A rack power socket has two poles, 6.1 mm apart, and each needs one conductor from the plug's pin to a soldered 6 mm² stranded wire. That makes 100,000 a year. Stations run back from the socket's front face, on the pin's axis.

- It carries 35 A, and takes a short 45 N pull along the wire.
- The 2.4 mm pin reaches station 11.5.
- A spring band grips the pin. It is 9.5 long and 0.25 thick, 3.07 across when free, and needs a seat of 3.03. It must stay in, with its front edge, 2.5 across inside, shielded from the pin.
- The housing's cavity is 4.0 in diameter from station 2.4. At 12 it steps out to a cell with walls 2.1 from the axis above, below and toward the other pole, and 3.85 on the far side. The conductor must fit one way only.
- A plate slid on from the rear presses on it at 14 and ends at 16.
- Bare metal behind the plate keeps 2 mm of air to the other pole and ends before station 35.

One piece of copper avoids a joint in a 35 A path. It is turned from 6 mm bar, milled on each side, and silver plated over nickel.

The 3.9 mm socket starts at station 2.5. Its rim is rolled in to 2.5 mm over the band, which holds the band and covers its edge. The bore runs on to 13, clear of the pin, and a 0.8 mm bleed hole lets the plating baths flush it.

The collar, 5.4 mm across, fills stations 12 to 14. Three flats 2.05 mm from the axis pass the near walls of the cell; the round side fits only outward.

Behind a 2.4 mm stem, the strands lie on both faces of a 4.4 x 1 mm tab and hook through its eye. Centred tabs would leave 1.7 mm of air, so this one is set 0.7 mm outward, for 3.1. The pull then bends the tab's root as well: 19 + 36 = 55 MPa.

The model, in CadQuery:

```python
"""Contact. Socket, keyed collar, stem and solder tab in one piece."""

from math import radians, tan
import cadquery as cq

PIN_D = 2.4
LENGTH = 16
STEM_D, STEM_L = 2.4, 5
TAB_L, TAB_T, TAB_R, TAB_SHOULDER = 10, 1, 0.5, 1
TAB_W, TAB_OFFSET = 4.4, 0.7  # set outward, for 3.1 of air between the tabs and 7.5 between their wires
EYE_L, EYE_W, EYE_X = 5, 1.8, 26.5
SOCKET_D, MOUTH_X = 3.9, 2.5
SEAT_D, SEAT_L = 3.03, 9.6  # the band's seat, reamed oversize for the plating
BORE_D, BORE_END, DRILL_POINT = 2.7, 13, 118
RIM_D, RIM_T, RIM_LEAD = PIN_D + 0.1, 0.4, 0.2  # the rim, rolled in over the band, and its lead-in
COLLAR_D, COLLAR_X, COLLAR_L, COLLAR_FLAT = 5.4, 12, 2, 2.05  # three flats let it in one way only
COLLAR_LEAD, STEM_R = 0.3, 0.3
BLEED_D, BLEED_X = 0.8, 12.9  # lets the plating baths flush the bore
SEAT_X = MOUTH_X + RIM_T
STEM_X = COLLAR_X + COLLAR_L
TAB_X = LENGTH + STEM_L
TIP_X = TAB_X + TAB_L
TAB_OUT, TAB_IN = TAB_W / 2 + TAB_OFFSET, TAB_W / 2 - TAB_OFFSET
SHOULDER_SLOPE = TAB_SHOULDER / (TAB_OUT - STEM_D / 2)

seat_end, point = SEAT_X + SEAT_L, tan(radians(DRILL_POINT / 2))

# Socket with its rolled rim, collar and stem
body = (
    cq.Workplane("XY")
    .moveTo(MOUTH_X, 0)
    .lineTo(TAB_X, 0)
    .lineTo(TAB_X, STEM_D / 2)
    .lineTo(STEM_X + STEM_R, STEM_D / 2)
    .tangentArcPoint((STEM_X, STEM_D / 2 + STEM_R), relative=False)
    .lineTo(STEM_X, COLLAR_D / 2)
    .lineTo(COLLAR_X + COLLAR_LEAD, COLLAR_D / 2)
    .lineTo(COLLAR_X, COLLAR_D / 2 - COLLAR_LEAD)
    .lineTo(COLLAR_X, SOCKET_D / 2)
    .lineTo(MOUTH_X + RIM_T, SOCKET_D / 2)
    .tangentArcPoint((MOUTH_X, SOCKET_D / 2 - RIM_T), relative=False)
    .close()
    .revolve(360, (0, 0, 0), (1, 0, 0))
)

# Mouth, band seat and drilled bore
bore = (
    cq.Workplane("XY")
    .polyline([
        (MOUTH_X, 0), (BORE_END + BORE_D / 2 / point, 0), (BORE_END, BORE_D / 2), (seat_end, BORE_D / 2),
        (seat_end, SEAT_D / 2), (SEAT_X, SEAT_D / 2), (SEAT_X, RIM_D / 2), (MOUTH_X + RIM_LEAD, RIM_D / 2),
        (MOUTH_X, RIM_D / 2 + RIM_LEAD),
    ])
    .close()
    .revolve(360, (0, 0, 0), (1, 0, 0))
)

# Solder tab for 6 mm2 wire: the strands lie on both faces and are hooked through its eye
tab = (
    cq.Workplane("XY")
    .polyline([
        (TAB_X, -STEM_D / 2), (TAB_X + (TAB_IN - STEM_D / 2) * SHOULDER_SLOPE, -TAB_IN), (TIP_X, -TAB_IN),
        (TIP_X, TAB_OUT), (TAB_X + TAB_SHOULDER, TAB_OUT), (TAB_X, STEM_D / 2),
    ])
    .close()
    .moveTo(EYE_X, TAB_OFFSET)
    .slot2D(EYE_L, EYE_W)
    .extrude(TAB_T / 2, both=True)
    .edges("|Z and >X")
    .fillet(TAB_R)
)

# The collar's flats, above, below and toward the other pole, and the bleed hole
flats = (
    cq.Workplane("YZ", origin=(COLLAR_X, 0, 0))
    .circle(COLLAR_D)
    .moveTo(COLLAR_D / 2 - COLLAR_FLAT, 0)
    .rect(COLLAR_D, 2 * COLLAR_FLAT)
    .extrude(COLLAR_L)
)
bleed = cq.Workplane("XY", origin=(BLEED_X, 0, 0)).circle(BLEED_D / 2).extrude(COLLAR_FLAT)

result = body.cut(bore).union(tab).cut(flats).cut(bleed)
```
